The shank is the threaded tube under a basin mixer. It passes through the basin, pulls the tap down and lets both hoses up into the body.

Measured from the tap's underside recess, downward unless stated:
- Tap: M28 x 1 female thread, 10.5 mm deep upward, with a flat face round it.
- Basin top at 1.6 mm; hole 34 to 36 mm; ledge 10 to 35 mm thick.
- Below the ledge: 2 mm of rubber, a 3 mm steel washer (both 32.5 mm bore), a 2 mm gap, and a ring nut M32 x 1.5, 10 mm high.
- Hoses: ferrules of 11.5 mm rise straight to ports 6 mm left and right of the axis and 1.5 mm behind it.
- Clamping pull about 4 kN.
- Damp, with splashes and cleaning agents. One per tap, 40,000 a year.

A threaded tube in the damp, in these numbers, is a turning job: brass CW617N from pipe, turned and threaded in one holding.

The hoses set the bore. A ferrule on its port's axis reaches 6.2 + 5.75 = 11.9 mm from the centre, so 24.3 mm leaves 0.2 mm on the radius. The upper end carries M28 x 1 and screws in until the 32 mm shoulder meets the flat face.

That leaves the thread relief, 26.6 mm across, as the weakest section: 92 mm² of brass, or 4,000 / 92 = 43 MPa under the clamping pull.

Below the shoulder, M32 x 1.5 runs the full 59 mm. The thickest ledge needs 1.6 + 35 + 2 + 3 + 2 + 10 = 53.6 mm, so about 5 mm is left over. A slot across the lower end, 5 mm wide and 2.5 mm deep, takes a bar for tightening. The outer edges are chamfered 1 mm, so the ring nut starts easily by hand.

The model, in OpenSCAD:

```openscad
// Shank, with z upward; the tap's recess face, where the shoulder lands, is at z = 2.

$fn = 96;

SPIGOT_THREAD = 28;
SPIGOT_TOP = 11;
RECESS_Z = 2;
RELIEF = 1.4;
SHANK_D = 32;
SHANK_BORE = 24.3;
SHANK_END = -57;
NOTCH = [5, 2.5];

module shank() {
    rotate_extrude()
        polygon([
            [SHANK_BORE / 2, SHANK_END],
            [SHANK_D / 2 - 1, SHANK_END],
            [SHANK_D / 2, SHANK_END + 1],
            [SHANK_D / 2, RECESS_Z - 1],
            [SHANK_D / 2 - 1, RECESS_Z],
            [(SPIGOT_THREAD - RELIEF) / 2, RECESS_Z],
            [(SPIGOT_THREAD - RELIEF) / 2, RECESS_Z + 2],
            [SPIGOT_THREAD / 2, RECESS_Z + 2],
            [SPIGOT_THREAD / 2, SPIGOT_TOP - 0.7],
            [SPIGOT_THREAD / 2 - 0.7, SPIGOT_TOP],
            [SHANK_BORE / 2, SPIGOT_TOP]
        ]);
}

module notch() {
    translate([0, 0, SHANK_END])
        cube([NOTCH[0], 2 * SHANK_D, 2 * NOTCH[1]], center = true);
}

difference() {
    shank();
    notch();
}
```
